A machine that strips photoresist from silicon wafers takes in oxygen low at its rear. This line carries it to a gas box on the deck above.

- Datum: the centre of the lower end, which faces the rear and meets a face-seal gland.
- The upper end meets a second gland. It lies 312.1 mm forward and 421.6 mm up, in the same vertical plane, and faces straight up.
- Both glands are 316L with weld ends of 6 mm outside diameter and 4.6 mm bore.
- Oxygen flows at up to 4 standard litres a minute, supplied at 2 bar. It must pick up no particles or moisture, and nothing may leak.
- A frame post stands 9 mm to one side of the plane and a pump pipe 27 mm to the other. A second gas line rises 55 mm further forward.
- 60 are needed a year.

The two ends lie in one plane and point at right angles, so a single bend joins them. That leaves only the two gland welds, and no joint in between that could leak or trap dirt.

The tube is 6 x 0.7 mm, which gives the glands' own 4.6 mm bore, so the butt welds have no step. The bore is ample: even at atmospheric pressure, 4 l/min through 16.6 mm² moves at 67 000 mm³/s / 16.6 mm² = 4 m/s.

316L welds to the glands without a change of alloy, and its low carbon content protects the weld zones from corrosion. The bore is electropolished while the tube is still straight, since a cathode wire must run through it: a bath alone hardly acts inside a 4.6 mm hole. The glands are welded on after bending, with argon flowing through the bore so that no heat tint forms there. Each gland's nut is slipped on first, as it can't pass the gland afterwards.

The bend has a 14 mm radius on the centre line. Straight legs of 298 and 408 mm remain, so an orbital welding head can grip at either end. Keeping the tube in its plane leaves 6 mm to the frame post.

The model, in CadQuery:

```python
"""Oxygen inlet. The origin is the centre of the lower end; x runs forward and y up."""

import cadquery as cq

SHEET = 1.5
LOCK_ARM_X = 675
DECK_Z = 735

GAS_Y = 336
GAS_INLETS = [(-GAS_Y, 262), (-GAS_Y, 138)]
BULKHEAD_TIPS = (-22.7, 22)
VENT_AT = (-200, 120)
GAS_TUBE_D, GAS_TUBE_WALL, GAS_BEND_R = 6, 0.7, 14  # metric tube on 1/4 face seal glands
GASKET_T, GLAND_L = 0.7, 28  # face seal 1/4
JOINT_L = GASKET_T + GLAND_L  # from a male tip to the gland's weld
STICK_PITCH = 55
GAS_X = LOCK_ARM_X + VENT_AT[0] - STICK_PITCH  # where the second gas line rises, from the machine's rear; oxygen rises one pitch behind it
INLET_X = SHEET - BULKHEAD_TIPS[0] + JOINT_L


def inlet_run(k):
    run, rise = GAS_X - (1 - k) * STICK_PITCH - INLET_X, DECK_Z + BULKHEAD_TIPS[0] - JOINT_L - GAS_INLETS[k][1]
    return [(0, 0), (run, 0), (run, rise)]


corners = inlet_run(0)
run, rise = corners[-1]
path = (
    cq.Workplane("XY")
    .moveTo(*corners[0])
    .lineTo(run - GAS_BEND_R, 0)
    .tangentArcPoint((run, GAS_BEND_R), relative=False)
    .lineTo(run, rise)
)

result = (
    cq.Workplane("YZ")
    .circle(GAS_TUBE_D / 2)
    .circle(GAS_TUBE_D / 2 - GAS_TUBE_WALL)
    .sweep(path)
)
```
